- Keeps a drone's raised folding arm from dropping, and lets go under one thumb at less than 7 N while the other hand holds the arm up.
- Datum: the lever's pivot, a 4 mm shoulder screw through a bracket 30 mm wide; x outward along the arm, z up.
- The bracket's fork is 20.6 mm wide. Its cheeks end 1 mm below the pivot's level.
- The arm carries a lug 14 mm wide, its top at z 2. The lug's outer face is an arc of radius 24 about a point 3 mm below the pivot.
- Below runs the arm's round collar, 31 mm across, its axis at z −22.
- A torsion spring sits round the pivot: 7.8 mm outside, 14 mm wide, 140 N mm when shut and about 220 when 35° open. Its nose reaches 11 mm outward and presses the lever down.
- The arm's weight pulls the lug outward with 28 N, several times that in a landing.
- It must open by 35°, and leave no play when shut.
- 80 a year, outdoors in ash.

A hook that fits the lug exactly would rattle after some wear, so I use the lug's offset arc as a wedge. The hook's inner face has the same 24 mm radius. With its centre 3 mm off the pivot, the wedge angle is asin(3/24) = 7°, low enough to hold by friction. The arm's weight tries to open it with 28 N × 3 mm = 84 N mm, and the spring's 140 outweighs that.

The roof over the lug leaves 3.5 mm of spare drop, so the hook can sink further and take up about 0.4 mm.

The body is 20 mm wide, to run in the fork. Wings widen it to 28 mm, brace the hook from both sides and rest on the bracket's cheeks when the arm is down. The thumb end reaches about 39 mm. With the arm held up, so that the hook is unloaded, that gives 140 / 39 = 3.6 N at first and 220 / 39 = 5.6 N fully open.

The spring's pocket and the hollowed underside suit PA12 printed in powder, which needs no supports.

CAD program (build123d, mm):

```python
"""Lock lever. About its pin. The hook's face is a self-locking cam: the spring drives it down until the arm has no play."""

import math
from build123d import *

LEVER_BORE = 4.2
TONGUE_W = 20
LOCK_Z = 42
LOCK_BOSS = 5
LOCK_OPEN = 35
HOOK_R, HOOK_DROP, HOOK_TIP, HOOK_TOP, HOOK_SPARE = 24, 3, -4, 2, 3.5  # a wedge of 7 degrees that takes up 0.4 mm
LEVER_W, SHELF = 28, 1
COIL_R, COIL_WIRE, COIL_PITCH, COIL_TURNS = 3.25, 1.3, 1.4, 9  # lock spring: 140 N mm when shut, 3.6 N at the thumb
COIL_NOSE = 11
TAIL_SLANT = 7
NOSE_SLANT = 10
TUBE_UP = 20
COLLAR_D = 31
TOP = (Align.CENTER, Align.CENTER, Align.MAX)


def turned(x, y, angle):
    c, s = math.cos(math.radians(angle)), math.sin(math.radians(angle))
    return x * c - y * s, x * s + y * c


def polar(r, angle, centre=(0, 0)):
    x, y = turned(r, 0, angle)
    return centre[0] + x, centre[1] + y


def outline(*corners):
    """The face inside a taut band round circles (x, y, r), counter-clockwise; r = 0 is a corner, a negative r a hollow."""
    pairs = list(zip(corners, corners[1:] + corners[:1]))
    normals = [math.degrees(math.atan2(b[1] - a[1], b[0] - a[0]) - math.acos((a[2] - b[2]) / math.dist(a[:2], b[:2]))) for a, b in pairs]
    with BuildSketch() as sketch:
        with BuildLine():
            for k, (a, b) in enumerate(pairs):
                arrive, leave = normals[k - 1], normals[k]
                if a[2]:
                    sweep = (leave - arrive) % 360 if a[2] > 0 else -((arrive - leave) % 360)
                    ThreePointArc(*[polar(a[2], arrive + sweep * f, a) for f in (0, 0.5, 1)])
                Line(polar(a[2], leave, a), polar(b[2], leave, b))
        make_face()
    return sketch.sketch


COIL_BEND = 360 * COIL_TURNS + NOSE_SLANT - TAIL_SLANT
COIL_W = COIL_PITCH * COIL_BEND / 360

heel, under, rest = turned(-7, -LOCK_BOSS, -LOCK_OPEN), HOOK_TOP + HOOK_SPARE, HOOK_SPARE / 2 - SHELF
with BuildPart() as lever:
    with BuildSketch(Plane.XZ):
        add(outline((0, 0, LOCK_BOSS), (13, -4.5, 0), (19, under, 0), (HOOK_R - 2, under, 0), (HOOK_R - 2, HOOK_TIP, 0), (HOOK_R + 3, HOOK_TIP, 0),
                    (39, 9.5, 1.5), (30, 15, -5), (8, 4, 6), (-6, 3, 2.4), (*heel, 0)))
    extrude(amount=TONGUE_W / 2, both=True)
    with BuildSketch(Plane.XZ.offset(TONGUE_W / 2 - 0.5)):  # wings that brace the hook, and rest on the bracket when the arm is down
        add(outline((7, rest, 0), (15, rest, 0), (20, -8, 3), (26, -8, 3), (30, 4, 3), (10, 5, 3)))
    wing = extrude(amount=(LEVER_W - TONGUE_W) / 2 + 0.5)
    mirror(wing, Plane.XZ)
    with Locations(Location((40, 0, TUBE_UP - LOCK_Z + HOOK_SPARE - 0.3), (0, 90, 0))):
        Cylinder(COLLAR_D / 2 + 0.2, 54, mode=Mode.SUBTRACT)
    with Locations((29, 0, HOOK_TIP)):
        Box(30, TONGUE_W + 1, 10, align=TOP, mode=Mode.SUBTRACT)
    with BuildSketch(Plane.XZ):
        with Locations((0, -HOOK_DROP)):
            Circle(HOOK_R + 0.01)
        with Locations((HOOK_R + 2, under)):
            Rectangle(12, 15, align=(Align.CENTER, Align.MAX), mode=Mode.INTERSECT)
    extrude(amount=TONGUE_W / 2 - 0.5, both=True, mode=Mode.SUBTRACT)
    with BuildSketch(Plane.XZ):  # the spring's room
        floor = [turned(x, -COIL_R - COIL_WIRE / 2, NOSE_SLANT) for x in (4, COIL_NOSE + 0.7)]
        Polygon((-10, -6), (floor[0][0], -6), *floor, (floor[1][0], 4.7), (-2, 4.7), (-10, 2.5), align=None)
    extrude(amount=(COIL_W + COIL_WIRE) / 2 + 0.4, both=True, mode=Mode.SUBTRACT)
    Cylinder(LEVER_BORE / 2, LEVER_W, rotation=(90, 0, 0), mode=Mode.SUBTRACT)

result = lever.part
```
